Each robot joint has a motor with brake and magnetic encoder behind it, and this plate closes the stack. There are six joints in a robot and 120 robots a year, so 720 plates.

Datum is the shaft axis; angles are counter-clockwise, seen from the motor.

- Three M2.5 standoffs at radius 20.5: 30°, 150°, 270°. Two 3 mm dowels at the same radius: 210° and 330°.
- Encoder head on the motor side, centred 14.6 mm from the axis at 270°: M2 screws 3 mm to each side, 2.98 mm pegs, 3.5 mm long, 8 mm to each side. It must sit accurately.
- A 14 mm brake coil passes through at 90°, radius 18.5; a 4 mm lead sleeve at 0°, radius 20.5.
- A turning 10 mm cable tube ends inside the plate. Outside, a cable holder with an 11.7 mm pilot takes M2 screws 9 mm to each side, at 0° and 180°.

The finished stack is pushed through a 48 mm bore, which has a 15 mm wide notch at 90° to let the coil through. Loads are slight. Dry and indoors.

What matters here is where the encoder head sits, not strength. Aluminium is non-magnetic and leaves the encoder's field alone, so I take 3 mm 5052 sheet. The outline and the middle bore are laser cut; the small holes are then drilled, reamed and tapped in a jig, since a laser edge is too rough for dowels and pegs.

The disc is 47 mm across and passes the 48 mm bore. One dowel hole is 3.02 mm and places the plate. The other is 3.2 mm and only clocks it, so scatter in the dowels' distance can't jam the fit. Over 35.5 mm, its 0.1 mm to each side allows about 0.16° of turn.

Coil and lead sleeve get notches open to the rim, 15 and 4.4 mm wide, so the plate goes on after both are in place. The 12 mm bore clears the turning tube by 1 mm all round and centres the cable holder. Between it and the coil's notch 5 mm of metal remains.

The model, in build123d:

```python
"""End plate."""

import math
from build123d import *

POST_CIRCLE = 41
POST_ANGLES = (30, 150, 270)
PLATE_DOWEL_ANGLES = (210, 330)
END_PLATE, END_PLATE_THICK, END_PLATE_BORE = 47, 3, 12
SOLENOID_AT = (0, 18.5)
SOLENOID_NOTCH = 15
READ_HEAD_Y = -14.6
READ_HEAD_PITCHES = (6, 16)
READ_HEAD_PEG = (3, 3.5)
MOTOR_LEAD, MOTOR_LEAD_AT = 4, (POST_CIRCLE / 2, 0)
HOLDER_PITCH = 18
CLEAR = {2: 2.4, 2.5: 2.9, 3: 3.4, 4: 4.5, 5: 5.5, 6: 6.6, 8: 9}
SLIP = 0.02
UP = (Align.CENTER, Align.CENTER, Align.MIN)


def polar(radius, angle):
    return radius * math.cos(math.radians(angle)), radius * math.sin(math.radians(angle))


def circle_of(diameter, count, start=0):
    return [polar(diameter / 2, start + 360 * k / count) for k in range(count)]


def corners_of(width, depth, at=(0, 0), radius=0):
    return [(at[0] + sx * width / 2, at[1] + sy * depth / 2, radius)[:3 if radius else 2] for sx, sy in ((-1, -1), (1, -1), (1, 1), (-1, 1))]


def shifted(spots, by):
    return [(x + by[0], y + by[1]) for x, y in spots]


def corner_arcs(corners):
    """For each corner (x, y[, radius]) of a closed outline: where its round starts and ends, and its centre. A negative radius is a chamfer."""
    arcs = []
    for before, (x, y, *r), after in zip([corners[-1], *corners], corners, [*corners[1:], corners[0]]):
        p, radius = Vector(x, y), r[0] if r else 0
        a, b = (Vector(before[:2]) - p).normalized(), (Vector(after[:2]) - p).normalized()
        half = math.radians(a.get_angle(b)) / 2
        leg = radius / math.tan(half) if radius > 0 else -radius
        arcs.append((p + a * leg, p + b * leg, p + (a + b).normalized() * radius / math.sin(half) if radius > 0 else None))
    return arcs


def outline(corners, plane=Plane.XY):
    """The face inside such an outline, on a plane."""
    arcs, edges = corner_arcs(corners), []
    for (start, end, centre), (onward, *_) in zip(arcs, [*arcs[1:], arcs[0]]):
        if centre is not None:
            edges.append(Edge.make_three_point_arc(start, centre + ((start + end) / 2 - centre).normalized() * (start - centre).length, end))
        elif (end - start).length > 1e-6:
            edges.append(Edge.make_line(start, end))
        if (onward - end).length > 1e-6:
            edges.append(Edge.make_line(end, onward))
    return plane * Face(Wire(edges))


def prism(corners, low, high, plane=Plane.XY, mode=Mode.ADD):
    extrude(outline(corners, plane.offset(low)), high - low, dir=plane.z_dir, mode=mode)


def rounds(spots, diameter, low, high, plane=Plane.XY, mode=Mode.ADD):
    with Locations(*[Location(plane) * Pos(x, y, min(low, high)) for x, y in spots]):
        Cylinder(diameter / 2, abs(high - low), align=UP, mode=mode)


def holes(spots, diameter, low, high, plane=Plane.XY):
    rounds(spots, diameter, low, high, plane, Mode.SUBTRACT)


POST_SPOTS, PLATE_DOWELS = ([polar(POST_CIRCLE / 2, angle) for angle in angles] for angles in (POST_ANGLES, PLATE_DOWEL_ANGLES))
HOLDER_SCREWS = circle_of(HOLDER_PITCH, 2)
READ_HEAD_SCREWS, READ_HEAD_PEGS = (shifted(circle_of(pitch, 2), (0, READ_HEAD_Y)) for pitch in READ_HEAD_PITCHES)
PLATE_NOTCHES = [(90, SOLENOID_AT[1], SOLENOID_NOTCH), (0, MOTOR_LEAD_AT[0], MOTOR_LEAD + 0.4)]  # angle, radius and width
PLATE_DOWEL_HOLES = (3 + SLIP, 3.2)  # the first places the plate; the second only clocks it, and leaves room for the scatter of their distance

with BuildPart() as plate:
    Cylinder(END_PLATE / 2, END_PLATE_THICK, align=UP)
    for diameter, spots in ((END_PLATE_BORE, [(0, 0)]), (CLEAR[2.5], POST_SPOTS), *zip(PLATE_DOWEL_HOLES, ([spot] for spot in PLATE_DOWELS)),
                            (CLEAR[2], READ_HEAD_SCREWS), (READ_HEAD_PEG[0], READ_HEAD_PEGS), (2, HOLDER_SCREWS)):
        holes(spots, diameter, 0, END_PLATE_THICK)
    for angle, radius, width in PLATE_NOTCHES:
        turn = Plane.XY.rotated((0, 0, angle))
        holes([(radius, 0)], width, 0, END_PLATE_THICK, turn)
        prism(corners_of(END_PLATE, width, (radius + END_PLATE / 2, 0)), 0, END_PLATE_THICK, turn, Mode.SUBTRACT)

result = plate.part
```
